- Anchors the lower end of the gas spring that lifts a roller's hood.
- Datum: spring eye axis, parallel to y. The frame side's inner face, which carries the anchor, is at y 540.
- Eye: 20 mm diameter, 10 mm wide, from y 500 to 510. The spring leaves it forwards and upwards and swings as the hood opens.
- A shoulder screw with a 10 mm shoulder and M8 × 12 thread holds the eye. It is driven from outside, through an 18 mm hole in the frame side on the eye's axis.
- Spring force: 400 N.
- Engine bay: heat, oil, vibration. Fifty a year.

The screw comes from outside, so its thread has to be on the far side of the eye, away from the wall. A straight post would stand in the screw's way. This one is a hook: a leg rises from the wall behind the eye, and an arm reaches forward past it.

It is one laser-cut piece of 20 mm S235 plate, with no bend or joint. The leg stands 24 mm behind the axis, 14 mm clear of the eye, and the hook is open forwards where the spring swings. The leg's foot is 28 × 20 mm for the weld.

The arm is 14 mm thick, so all 12 mm of the screw's thread engages. At the arm's root, 400 N straight down would give 400 N × 24 mm / (14 × 20² / 6) = 10 MPa. Straight back, 12 mm off the arm's middle, it would give 400 N × 12 mm / (20 × 14² / 6) = 7 MPa, and 1 MPa of plain compression. The spring pushes partly each way, so the stress stays below 20 MPa, which leaves plenty for knocks. The M8 thread runs right through.

CAD program (CadQuery, mm):

```python
"""Strut post. Hooks round the gas spring's eye, whose screw is driven from outside."""

import cadquery as cq

FRAME_Y = 550
SIDE_T = 10
INNER_Y = FRAME_Y - SIDE_T
STRUT_Y = 505
STRUT_POST_T = 20

STRUT_SEAT, STRUT_POST_W = STRUT_Y - 5.4, 14

w, back = STRUT_POST_W, STRUT_SEAT - STRUT_POST_W
post = (
    cq.Workplane("XY")
    .polyline([(-24, INNER_Y), (-24 - 2 * w, INNER_Y), (-24 - w, back), (14, back), (14, STRUT_SEAT), (-24, STRUT_SEAT)])
    .close()
    .extrude(STRUT_POST_T / 2, both=True)
    .edges("|Z and (not >Y) and (not >X)")
    .fillet(8)
    .edges("|Z and >X")
    .fillet(3)
)
hole = cq.Workplane("XZ", origin=(0, STRUT_SEAT, 0)).circle(8 / 2).extrude(w)

result = post.cut(hole)
```
